Design the running surface for a rubber lip seal at the base joint of a robot arm. The base is cast aluminium, too soft for a lip that will pick up fine chips.

The base has a spigot, milled to 120.08 mm, that rises 6 mm from a flat deck. The deck is the datum. The seal is a 128 × 142 × 5 mm type and sits in the part above, which turns up to 270 degrees a second. Its lip touches between 1.5 and 2.2 mm above the deck. At assembly the upper part is lowered from above, so the lip has to pass over the top edge without being cut or folded. Coolant splashes the outside, and grease lies inside. Nothing may leak between your part and the spigot. 400 pieces a year.

The lip runs at 4.7 rad/s × 64 mm = 0.3 m/s, which is slow, so heat is no concern. Chips under the lip are, and so is coolant. That calls for a hard surface that doesn't rust: 420 stainless, turned from tube, hardened to about 50 HRC and ground.

The ring is 120 mm inside, 128 outside and 6 high. On the 120.08 spigot it has 0.08 mm of interference, which both holds it and closes the leak path. The hoop stress can't exceed 0.08 / 120 × 200,000 = 133 MPa, low for this steel.

The top edge has a long lead-in, 1.5 mm deep over 3 mm of height, so it begins at 125 mm, and that edge is rounded to a 0.5 mm radius. The free lip of a seal this size is commonly 1.4 to 1.8 mm under the shaft, so 126.2 to 126.6 mm. A lead-in only 0.7 mm deep would begin at 126.6 mm, and the lip could land on the edge and fold. From 125 mm the lip has at least 0.6 mm to spare all round, slips on and opens gradually. The taper starts 3 mm above the deck, still 0.8 mm clear of the lip's track. Small 0.3 mm chamfers in the bore start it on the spigot.

The part in CadQuery (millimetres):

```python
"""J1 wear ring."""

import cadquery as cq

J1_TRACK = (120, 128, 6)
TRACK_LEAD = (1.5, 3)  # deep and long: begins inside the seal's free lip
TRACK_EDGE_R = 0.5  # rounds the lead-in's top edge

# The hardened and ground track of the J1 seal
bore, outside, width = J1_TRACK
edge = 0.3
deep, long = TRACK_LEAD

piece = (
    cq.Workplane("XZ")
    .polyline([
        (outside / 2 - edge, 0),
        (outside / 2, edge),
        (outside / 2, width - long),
        (outside / 2 - deep, width),
        (bore / 2 + edge, width),
        (bore / 2, width - edge),
        (bore / 2, edge),
        (bore / 2 + edge, 0),
    ])
    .close()
    .revolve(360, (0, 0, 0), (0, 1, 0))
    .faces(">Z")
    .edges(cq.selectors.RadiusNthSelector(-1))
    .fillet(TRACK_EDGE_R)
)

result = piece
```
